Behind a slim valve's body sits the block that holds two electric pilots and leads their air. Take x from the valve's middle, y from its front, z from the rail.

- Body face: y 47.5, 29.5 mm high. Pilot air leaves here at (x 2.3, z 9.5) and (-2.5, 17.5), past a soft seal squeezed to 0.8 mm.
- M2 tie screws enter 7 mm at (3.1, 4.3) and (-3.1, 25.3), against 62 N of air force.
- A plate closes the underside at z 1. Through it come supply at (x -0.8, y 54) and exhaust at (3.4, 50.5).
- Pilot cores stand at y 62.5 and 77.5, below z 11. Each has 1 mm O-rings on 4 mm (z 7.1) and 6 mm (z 10.2) roots. A third, 2 mm inside, lies under the core's foot (z 4.6) round the supply. Output leaves just above it, exhaust between the other two. Below each core a 1.5 mm ball on a spring shuts the supply.
- A 1.6 mm thread-forming screw holds each pilot down, at x 0 and y 68.4 or 83.4. It enters 6 mm from z 11, or 7 mm where a plug replaces the pilot.
- An M2 mounting screw passes at y 50.5, three contact pins at y 86.1, 2 mm apart.
- A hood snaps on behind.
- Pitch 10.5 mm; 8 bar; -5 to 50 °C; 120,000 a year.

Most of the work here is routing air within a 10.3 mm width. Long cross-drillings would each need a plug, so I run the air in four lanes open to the underside, which the plate closes. They are 1.1 mm wide with at least 0.65 mm of plastic between them. Upright holes link them to the pilots and to the two ducts in the front face.

Each pilot pocket is stepped: 4.1 mm for the supply's O-ring, then 5.6 and 7.6 mm. All three squeeze the 1 mm cord to 0.8 mm. The upper step also sorts the air, as the exhaust hole passes outside the narrow bore and breaks only into the wide one.

At the front a column rises to 29.5 mm to back the body face and take the upper tie screw. The tie threads are tapped after moulding, and 7 mm of grip is 3.5 screw diameters, to suit plastic.

Pockets in both sides thin the thick places. The part is moulded in PA6-GF30, parted down the middle, with slides on the other four sides. A barb at the rear catches the hood.

The part in build123d (millimetres):

```python
"""Pilot housing."""

from math import radians, tan
from build123d import *

DRAFT = 0.5
SLOPE = tan(radians(DRAFT))
SEAL_SEAT = 0.8
GLAND = 0.8
M2 = (2, 0.4, 1.6)
PORT_14, PORT_84 = PILOT_PORTS = (54, 16), (50.5, 4.5)
VALVE_W = 10.3
HALF = VALVE_W / 2
CAP_L = 5.5
BODY_L = 42
BODY_H = 29.5
BODY_END = CAP_L + BODY_L
COLUMN_END = 55.3
SCREW_YS = (2.6, 50.5)
SCREW_HOLE = 2.2
TIES = ((3.1, 4.3), (-3.1, 25.3))
TIE_TAPPED = 7.8
TIE_DRILLED = 8.6
AXIS_Z = 10
JOINT_RING = 8.5
JOINT_LOOP = 3.5
JOINT_GROOVE = 0.9
PILOT_YS = (62.5, 77.5)
SOLE_T = 1
LANE_TOP = 2.4
LANE_W = 1.1
UPTAKE_D = 1
LANE_12, LANE_SUPPLY, LANE_14, LANE_84 = -3.1, -0.8, 1.5, 3.4
PILOT_IN, PILOT_OUT = PILOT_EYES = (LANE_SUPPLY, PORT_14[0]), (LANE_84, PORT_84[0])
DUCT_12, DUCT_14 = DUCTS = (-2.5, 17.5), (2.3, 9.5)  # x, z
STACKS, STACK_DS, DUCT_D = ((LANE_12, 52.8), (LANE_14, 57.3)), (1.6, 1.2), 1.1  # they rise from the lanes to the ducts
OUTLETS, VENTS = ((LANE_12, PILOT_YS[1]), (LANE_14, PILOT_YS[0] - 2.7)), [(LANE_84, y + 2.3) for y in PILOT_YS]
LANES = [*zip(STACKS, OUTLETS), (PILOT_IN, (LANE_SUPPLY, PILOT_YS[1])), (PILOT_OUT, VENTS[1])]
CAP_LANE = (DUCT_12, (DUCT_12[0], AXIS_Z + 1.5))
CONTACT_Y = 86.1
PIN_PITCH = 2
FLOOR_H, HOUSING_END = 11, 87.6
WELL_D, RECESS_D, POCKET_Z, POCKET_STEP = 1.75, 4.1, 4.5, 8.1
SEAT_Z = 4.6
OUTLET_Z = 5.6
FOOT_ROOT = 4
CORE_ROOT = 6
VENT_Z = 8.6
UPTAKES = (OUTLETS, OUTLET_Z + 0.5), (VENTS, VENT_Z + 0.4)  # they rise from the lanes and break into the pockets' sides
YOKE_SCREW = 5.9
BARB_W = 4
BARB_H = 0.8
BARB_Z = (3.3, 7.3)
CUT = Mode.SUBTRACT
UP = (0, 0, 1)
DOWN = (0, 0, -1)
BACK = (0, 1, 0)
ON_BASE = (Align.CENTER, Align.CENTER, Align.MIN)


def rod(at, way, d, length, mode=Mode.ADD):
    with Locations(Plane(at, z_dir=way)):
        Cylinder(d / 2, length, align=ON_BASE, mode=mode)


def hole(at, way, d, depth):
    rod(at, way, d, depth, CUT)


def cored(at, way, d, depth):
    """A moulded hole with draft, d at its far end."""
    with Locations(Plane(at, z_dir=way)):
        Cone(d / 2 + depth * SLOPE, d / 2, depth, align=ON_BASE, mode=CUT)


def side_pockets(side, pockets):
    """The cores that hollow a side of a valve-wide moulding, each as y0, y1, z0, z1, depth."""
    with BuildPart() as cores:
        for y0, y1, z0, z1, depth in pockets:
            with BuildSketch(Plane.YZ.offset(side * HALF)), Locations((y0, z0)):
                RectangleRounded(y1 - y0, z1 - z0, 0.8, align=Align.MIN)
            extrude(amount=depth, dir=(-side, 0, 0), taper=1)
    return cores.part


def turned(*outline):
    """An outline of (diameter, z) revolved about z."""
    with BuildPart() as piece:
        with BuildSketch(Plane.XZ):
            Polygon(*[(d / 2, z) for d, z in outline], align=None)
        revolve(axis=Axis.Z)
    return piece.part


def runs(ends, width, mode=Mode.ADD):
    """Round-ended strips in a sketch, each between two points."""
    for start, end in ends:
        SlotCenterPoint((Vector(start) + Vector(end)) / 2, end, width, mode=mode)


def joint_outline(width):
    """A ring round duct 14, and on it a loop round duct 12, long because the same seal also serves the body's front end."""
    with BuildSketch() as outline:
        runs([CAP_LANE], JOINT_LOOP + width)
        runs([CAP_LANE], JOINT_LOOP - width, CUT)
        with Locations((0, AXIS_Z)):
            Circle((JOINT_RING + width) / 2)
            Circle((JOINT_RING - width) / 2, mode=CUT)
    return outline.sketch


def joint_groove(y, depth):
    """The seal fills 85% of it; the screws clamp the solid face on both sides."""
    with BuildPart() as room:
        with BuildSketch(Plane.XZ.offset(-y)):
            add(joint_outline(JOINT_GROOVE))
        extrude(amount=depth)
    return room.part


def screw_way(y, top):
    """The hole of a mounting screw, cored from both ends."""
    cored((0, y, 0), UP, SCREW_HOLE, BODY_H / 2)
    cored((0, y, top), DOWN, SCREW_HOLE, top - BODY_H / 2)


def pilot_pocket():
    """The ball's well, the supply ring's recess, and the bores for the core's two rings, each with a lead-in."""
    bores = [corner for d, z0, z1 in ((FOOT_ROOT + 2 * GLAND, POCKET_Z, POCKET_STEP), (CORE_ROOT + 2 * GLAND, POCKET_STEP, FLOOR_H))
             for corner in ((d, z0), (d, z1 - 0.3), (d + 0.3, z1))]
    return turned((0, SOLE_T), (WELL_D, SOLE_T), (WELL_D, SEAT_Z - GLAND), (RECESS_D, SEAT_Z - GLAND), (RECESS_D, POCKET_Z), *bores, (0, FLOOR_H))


ties = TIES

with BuildPart() as housing:
    with BuildSketch(Plane.YZ):
        Polygon((BODY_END, SOLE_T), (HOUSING_END, SOLE_T), (HOUSING_END, FLOOR_H), (COLUMN_END - 0.1, FLOOR_H),
                (COLUMN_END - 0.3, BODY_H), (BODY_END, BODY_H), align=None)
    extrude(amount=HALF, both=True)
    with BuildSketch(Plane.YZ):  # barb for the hood
        Polygon((HOUSING_END, BARB_Z[0]), (HOUSING_END + BARB_H, BARB_Z[0]), (HOUSING_END + BARB_H, BARB_Z[0] + 1.2),
                (HOUSING_END, BARB_Z[1]), align=None)
    extrude(amount=BARB_W / 2, both=True)
    add(joint_groove(BODY_END, -SEAL_SEAT), mode=CUT)
    with BuildSketch():  # lanes, closed by the plate underneath
        runs(LANES, LANE_W)
    extrude(amount=LANE_TOP, mode=CUT)
    with Locations([(0, y) for y in PILOT_YS]):
        add(pilot_pocket(), mode=CUT)
        hole((0, YOKE_SCREW, FLOOR_H), DOWN, 1.35, 7.6)
    for places, top in UPTAKES:
        with Locations(*places):
            hole((0, 0, 0), UP, UPTAKE_D, top)
    for (x, y), d, (across, z) in zip(STACKS, STACK_DS, DUCTS):
        cored((x, y, 0), UP, d, z + 0.7)
        cored((across, BODY_END, z), BACK, DUCT_D, y + 0.4 - BODY_END)
    for x, z in ties:
        hole((x, BODY_END, z), BACK, M2[0], TIE_TAPPED)
        hole((x, BODY_END, z), BACK, M2[2], TIE_DRILLED)
    screw_way(SCREW_YS[1], BODY_H)
    with GridLocations(PIN_PITCH, 0, 3, 1):
        cored((0, CONTACT_Y, FLOOR_H), DOWN, 1, FLOOR_H - SOLE_T)
    # cored out from both sides
    both = [(67.3, 72.7, 3.4, 9.7, 3.3), (82.3, 84.7, 2.5, 9.7, 3.2)]
    add(side_pockets(1, [(50, 53.8, 11, 23, 3), *both]), mode=CUT)
    add(side_pockets(-1, [(54.9, 57.7, 3.4, 9.7, 5), *both]), mode=CUT)

result = housing.part
```
